This vessel of a single-use laboratory centrifuge tube, needed 20 million times a year, holds 15 mL under a screw cap, shows half-millilitre levels from 2 to 12 mL, and must bear radiation sterilising, -80 °C and 121 °C. Measured up from its tip, it rests in a conical seat that opens from 5 mm to 15.9 mm across at 22.5 mm, then stands in a 17.2 mm hole that gives no side support; the cap's right-hand, single-start round thread, 18.8 mm across with 2.5 mm pitch, engages from 110.95 to 117.2 mm, its sealing bead, 15.2 mm across, sits at 116.5 mm and needs 0.2 mm of squeeze on the diameter, and its ceiling stops the lip at 118.7 mm, inside a 17.2 mm recess. In use, 14 mL of water is spun at 12,000 x g with the tip 160 mm from the rotor's axis.

The unsupported barrel decides the wall. Spinning water presses its foot with about 5.9 MPa, so the wall there is 1.45 mm, for a hoop stress of about 29 MPa against a yield near 33. Higher up the pressure falls, and the wall thins to 1 mm to make room for the 15 mL.

Clear medical polypropylene bears the heat and shows the level. The tube is injection moulded from a gate in the tip, sunk in a dimple so that its scar clears the seat. One core forms the bore, whose 0.6 degree taper releases it and reaches 15.0 mm at the cap's bead. A 30 degree lead-in guides the bead in.

Outside, the barrel is 16.9 mm under the thread, 0.15 mm a side clear of the hole. The 26 volume lines are engraved 0.08 mm deep to take ink. They all lie on one half, so one side of the mould lifts straight off them.

CAD program (CadQuery, mm):

```python
"""Tube."""

from math import pi, radians, tan
import cadquery as cq

TUBE_L = 118.7
BARREL_D = 16.9
KNEE_D = 15.9  # where the barrel meets the cone
KNEE_R = 15
CONE_L = 22.5
TIP_D = 5
TIP_R = 1.8
NECK_R = 0.5
FLOOR = 1.8
FLOOR_D = 3
FLOOR_R = 1.2
KNEE_WALL = 1.45  # thickest where the spinning liquid presses hardest, thinning to 1 at the neck
MOUTH_D = 15  # where the cap's bead seals, held to +-0.05
SEAT_DEPTH = 2.2  # of that seal under the lip
LEAD_IN = 0.5
LIP_H = 1.5  # plain neck above the thread
EDGE_R = 0.2
SLOPE = tan(radians(30))  # of lead-ins
DIMPLE_D = 2  # sinks the gate scar in the tube's tip
DIMPLE_DEPTH = 0.3
BORE_KNEE_D = KNEE_D - 2 * KNEE_WALL
BORE_TAPER = (MOUTH_D - BORE_KNEE_D) / 2 / (TUBE_L - SEAT_DEPTH - CONE_L)
THREAD_D = 18.8
PITCH = 2.5
TURNS = 2.5
THREAD_TOP = TUBE_L - LIP_H
THREAD_FOOT = THREAD_TOP - TURNS * PITCH
MARKS_ML = [n / 2 for n in range(3, 29)]
MARK_R = 0.25
MARK_DEPTH = 0.08
MARK_START = 209
LONG_ARC = 90
SHORT_ARC = 70


def barrel_radius(z):
    return (KNEE_D + (BARREL_D - KNEE_D) * (z - CONE_L) / (THREAD_FOOT - CONE_L)) / 2


def level(ml):
    """Height at which so many millilitres stand in the tapered bore."""
    floor, knee = FLOOR_D / 2, BORE_KNEE_D / 2
    cone = pi / 3 * (CONE_L - FLOOR) * (floor**2 + floor * knee + knee**2)
    radius = (knee**3 + 3 * BORE_TAPER * (1000 * ml - cone) / pi) ** (1 / 3)
    return CONE_L + (radius - knee) / BORE_TAPER


def corner(r, z):
    return cq.selectors.NearestToPointSelector((r, z, 0))


def make_bore():
    """The room inside the tube: cone, one taper through barrel and plug seat, and the lead-in."""
    mouth_r = MOUTH_D / 2 + BORE_TAPER * (SEAT_DEPTH - LEAD_IN)
    section = (
        cq.Sketch()
        .polygon([(0, FLOOR), (FLOOR_D / 2, FLOOR), (BORE_KNEE_D / 2, CONE_L), (mouth_r, TUBE_L - LEAD_IN),
                  (mouth_r + LEAD_IN * SLOPE, TUBE_L), (0, TUBE_L), (0, FLOOR)])
        .vertices(corner(FLOOR_D / 2, FLOOR)).fillet(FLOOR_R)
        .reset().vertices(corner(BORE_KNEE_D / 2, CONE_L)).fillet(KNEE_R)
        .reset()
    )
    return cq.Workplane("XZ").placeSketch(section).revolve(360, (0, 0, 0), (0, 1, 0))


lip_foot = THREAD_TOP + (THREAD_D - BARREL_D) / 2 * SLOPE
section = (
    cq.Sketch()
    .polygon([(0, DIMPLE_DEPTH), (DIMPLE_D / 2 - DIMPLE_DEPTH, DIMPLE_DEPTH), (DIMPLE_D / 2, 0), (TIP_D / 2, 0),
              (KNEE_D / 2, CONE_L), (BARREL_D / 2, THREAD_FOOT), (THREAD_D / 2, THREAD_FOOT),
              (THREAD_D / 2, THREAD_TOP), (BARREL_D / 2, lip_foot), (BARREL_D / 2, TUBE_L), (0, TUBE_L),
              (0, DIMPLE_DEPTH)])
    .vertices(corner(TIP_D / 2, 0)).fillet(TIP_R)
    .reset().vertices(corner(KNEE_D / 2, CONE_L)).fillet(KNEE_R)
    .reset().vertices(corner(BARREL_D / 2, THREAD_FOOT)).fillet(NECK_R)
    .reset().vertices(corner(BARREL_D / 2, TUBE_L)).fillet(EDGE_R)
    .reset()
)
tube = cq.Workplane("XZ").placeSketch(section).revolve(360, (0, 0, 0), (0, 1, 0)).cut(make_bore())

# Graduation lines, all on the front half, so that one split of the mould lifts straight off them
for ml in MARKS_ML:
    mark = (
        cq.Workplane("XZ")
        .moveTo(barrel_radius(level(ml)) + MARK_R - MARK_DEPTH, level(ml))
        .circle(MARK_R)
        .revolve(SHORT_ARC if ml % 1 else LONG_ARC, (0, 0, 0), (0, 1, 0))
        .rotate((0, 0, 0), (0, 0, 1), MARK_START)
    )
    tube = tube.cut(mark)

result = tube
```
